A tracked mower runs on three wheels a side, and this piece holds the inner ends of their M12 axles; its twin face stands 92 mm away across the wheels. Measured from the middle of the line through the end axles, those axles must slide lengthwise between 250 and 325 mm on either side to tension the track, the middle axle is fixed 17 mm below the line, and the underside of the beam's top plate, 620 mm long, lies 39 mm above it. A kerb pushes the middle axle up with 1,600 N, half of it on this side, track tension pulls each end axle inward with up to 3 kN, shared likewise through a tension screw in a cross plate that is welded between the two faces, the track's inner face passes 77 mm below the line, and 1,000 are needed a year in mud and wet grass.

Everything this piece does lies in one plane, so it is a flat laser-cut plate of S235, 4 mm thick, welded along its top edge under the beam's top plate and later powder coated.

The end axles get slots 13 wide, with centres from 250 to 325, and the middle axle a 13 mm hole. The kerb load presses 800 / (12 × 4) = 17 MPa on that hole, so thickness isn't critical there.

Both ends are round, with a radius of 34 about a centre at 314. That leaves 16.5 mm of steel beyond the end of each slot, the thinnest place round it. The lower edge runs straight, 34 below the axle line. It keeps 10.5 mm under the middle hole and stays 43 above the track. The upper part is a plain rectangle 620 long, to match the top plate's seam.

The model, in CadQuery:

```python
"""Beam cheek. x runs lengthwise and y up; the origin lies on the ground, 103 mm below the middle of the end axles' line."""

import cadquery as cq

SIDES = (-1, 1)
PLATE = 4
CLEAR = {3: 3.4, 4: 4.5, 5: 5.5, 6: 6.6, 8: 9, 10: 11, 12: 13}  # ISO 273 clearance holes
BEAM_TOP = 146
WALL_FOOT = BEAM_TOP - PLATE
BEAM_TOP_HALF, BEAM_EAR_AT, BEAM_EAR_R = 310, 314, 34
AXLE_SLOT = (250, 325)
CARCASS = 12
TREAD = 14
TRACK_IN = CARCASS + TREAD
WHEEL_R = 77
ROLLER_R = 60
AXLE_Z, ROLLER_Z = TRACK_IN + WHEEL_R, TRACK_IN + ROLLER_R


def beam_openings():
    """Axle slots and the roller's hole, the same in both cheeks of a beam."""
    return (
        cq.Workplane("XY")
        .pushPoints([(end * sum(AXLE_SLOT) / 2, AXLE_Z) for end in SIDES])
        .slot2D(AXLE_SLOT[1] - AXLE_SLOT[0] + CLEAR[12], CLEAR[12])
        .pushPoints([(0, ROLLER_Z)])
        .circle(CLEAR[12] / 2)
        .extrude(PLATE)
    )


cheek = (
    cq.Workplane("XY", origin=(0, AXLE_Z, 0))
    .slot2D(2 * BEAM_EAR_AT + 2 * BEAM_EAR_R, 2 * BEAM_EAR_R)
    .extrude(PLATE)
    .union(
        cq.Workplane("XY", origin=(0, AXLE_Z, 0))
        .box(2 * BEAM_TOP_HALF, WALL_FOOT - AXLE_Z, PLATE, centered=(True, False, False))
    )
    .cut(beam_openings())
)

result = cheek
```
